At the ends of a conveyor, plates that carry the pulleys are screwed to hollow aluminium beams. This part gives those screws their thread.

- The beam's cavity is 61 mm high and 36 mm deep, open at the beam's end; the wall is 4.5 mm. In the first 11 mm behind the outer wall the cavity reaches 17 mm higher.
- Four M6 x 16 screws, 40 mm apart along the beam and 36 mm apart in height, centred on the 61 mm. The first pair is 25 mm from the beam's end.
- Between a screw's head and the cavity lie 10 mm of metal.
- Load at the pulley, 90 mm from the middle of the screws: 120 N of belt pull along the beam, and knocks of 300 N across it.
- The screws are driven from outside; no spanner reaches in.
- Belts are changed in service, so the threads are used again and again.
- 80 a year.

The beam's own wall would give only 4.5 mm of thread in soft aluminium, which wears with each belt change. A steel plate behind it takes over the thread and spreads the clamping force.

The screws reach 6 mm past the wall, so the plate is 6 mm thick: one full diameter of M6 in S235. A knock of 300 N turns the joint with 27 N m, about 250 N on each screw at 27 mm from their middle. With 75 N as its direct share of the knock and 30 N of the belt's pull, the worst screw takes about 330 N, which the clamped faces hold by friction.

It is 60 mm high and stands on the cavity's floor, only 0.5 mm below its final place. So it can't spin while the screws are driven, and its four threads are found at nearly the right height. At 64 mm long it has 9 mm of metal beyond the screws at every edge.

The blank is laser-cut, then drilled and tapped in a jig, and blackened.

CAD program (CadQuery, mm):

```python
"""Nut plate."""

import cadquery as cq

track_wall = 4.5
nut_plate = ((58, 122), 6, 60)
head_plate_screws = [(x, z) for x in (70, 110) for z in (-18, 18)]


def make_nut_plate():
    """Lies inside the beam, against its outer wall. x is measured from the pulley's axis, 45 mm outside the beam's end, y from the beam's outer face, and z from the middle of the cavity's 61 mm."""
    (left, right), thickness, height = nut_plate
    return (
        cq.Workplane("XZ", origin=(0, track_wall, 0))
        .center((left + right) / 2, 0)
        .rect(right - left, height)
        .extrude(-thickness)
        .edges("|Y")
        .fillet(3)
        .cut(
            cq.Workplane("XZ", origin=(0, track_wall, 0))
            .pushPoints(head_plate_screws)
            .circle(6 / 2)
            .extrude(-thickness)
        )
    )


result = make_nut_plate()
```
